A soft armrest pad (100,000 a year), 76 mm wide and 246 mm long, 27 mm high in the middle and 17 at its ends, needs something hard inside it to hold its screws and spread the load. It rests on the arm's flat head, 150 x 54 mm and 4 mm thick at the screws, through which two 4.2 x 13 mm tapping screws come up from below, 60 mm either side of the middle. An elbow may press down with 600 N as far as 100 mm from the middle, and at least 5 mm of soft material has to remain above every hard edge.

The pad is longer than the head that carries it, so the carrier's ends act as cantilevers. With 600 N acting 25 mm beyond the head, the bending is 15 N m.

A plain plate, 64 x 3.5 mm, has 131 mm³ and would see 115 MPa, about the limit of PA6-GF30. Four lengthwise ribs, 10 mm high and 2.8 mm thick at the root, which draft thins to 2.45 mm at the tip, raise the modulus to about 440 mm³ and bring the stress to 34 MPa. They are 190 mm long and stop short of the ends, where the pad is thinnest, which leaves 7 mm of soft material over them.

Two bosses, 9.5 mm across, take the screws in blind 3.4 mm holes 10.5 mm deep; the screws reach in 9 mm. The plate is 234 mm long, so the soft material closes round its rim. It is injection moulded, with draft on ribs and bosses.

The part in FreeCAD (millimetres):

```python
"""Pad carrier."""

import math

import FreeCAD as App
import Part
from FreeCAD import Vector

DRAFT = 1
PAD_SCREW_Y = 60
PAD_L = 240
PAD_W = 74
CARRIER_T, CARRIER_INSET, CARRIER_BOSS, CARRIER_RIBS = 3.5, 6, 13, (-22, -10, 10, 22)
CORNER_R = 10


def slot(x, length, r, z):
    """Slot outline along Y, with length between its end centres."""
    h = length / 2
    return Part.Wire([
        Part.LineSegment(Vector(x + r, -h, z), Vector(x + r, h, z)).toShape(),
        Part.Arc(Vector(x + r, h, z), Vector(x, h + r, z), Vector(x - r, h, z)).toShape(),
        Part.LineSegment(Vector(x - r, h, z), Vector(x - r, -h, z)).toShape(),
        Part.Arc(Vector(x - r, -h, z), Vector(x, -h - r, z), Vector(x + r, -h, z)).toShape(),
    ])


# The pad's plan: bowed sides with rounded corners
x, y = PAD_W / 2 - 1, PAD_L / 2
pad_plan = Part.Wire([
    Part.Arc(Vector(x, -y, 0), Vector(x + 2, 0, 0), Vector(x, y, 0)).toShape(),
    Part.Arc(Vector(x, y, 0), Vector(0, y + 3, 0), Vector(-x, y, 0)).toShape(),
    Part.Arc(Vector(-x, y, 0), Vector(-x - 2, 0, 0), Vector(-x, -y, 0)).toShape(),
    Part.Arc(Vector(-x, -y, 0), Vector(0, -y - 3, 0), Vector(x, -y, 0)).toShape(),
])

# Going in by the corner radius and back out rounds the corners
core = Part.Face(pad_plan).makeOffset2D(-CORNER_R)
grow = CORNER_R - CARRIER_INSET
bottom = core.makeOffset2D(grow).Wires[0]
top = core.makeOffset2D(grow - CARRIER_T * math.tan(math.radians(3))).Wires[0]
top.translate(Vector(0, 0, CARRIER_T))
plate = Part.makeLoft([bottom, top], True, True)

screws = [(0, -PAD_SCREW_Y), (0, PAD_SCREW_Y)]
draft = math.tan(math.radians(DRAFT))
boss_h = CARRIER_BOSS - CARRIER_T
bosses = [
    Part.makeCone(9.5 / 2, 9.5 / 2 - boss_h * draft, boss_h, Vector(sx, sy, CARRIER_T))
    for sx, sy in screws
]
holes = [Part.makeCylinder(3.4 / 2, CARRIER_BOSS - 2.5, Vector(sx, sy, 0)) for sx, sy in screws]

rib_l = PAD_L - 50 - 2.8
ribs = [
    Part.makeLoft(
        [
            slot(rib_x, rib_l, 2.8 / 2, CARRIER_T),
            slot(rib_x, rib_l, 2.8 / 2 - 10 * draft, CARRIER_T + 10),
        ],
        True,
        True,
    )
    for rib_x in CARRIER_RIBS
]

result = plate.multiFuse(bosses + ribs).cut(holes)
Part.show(result)
```
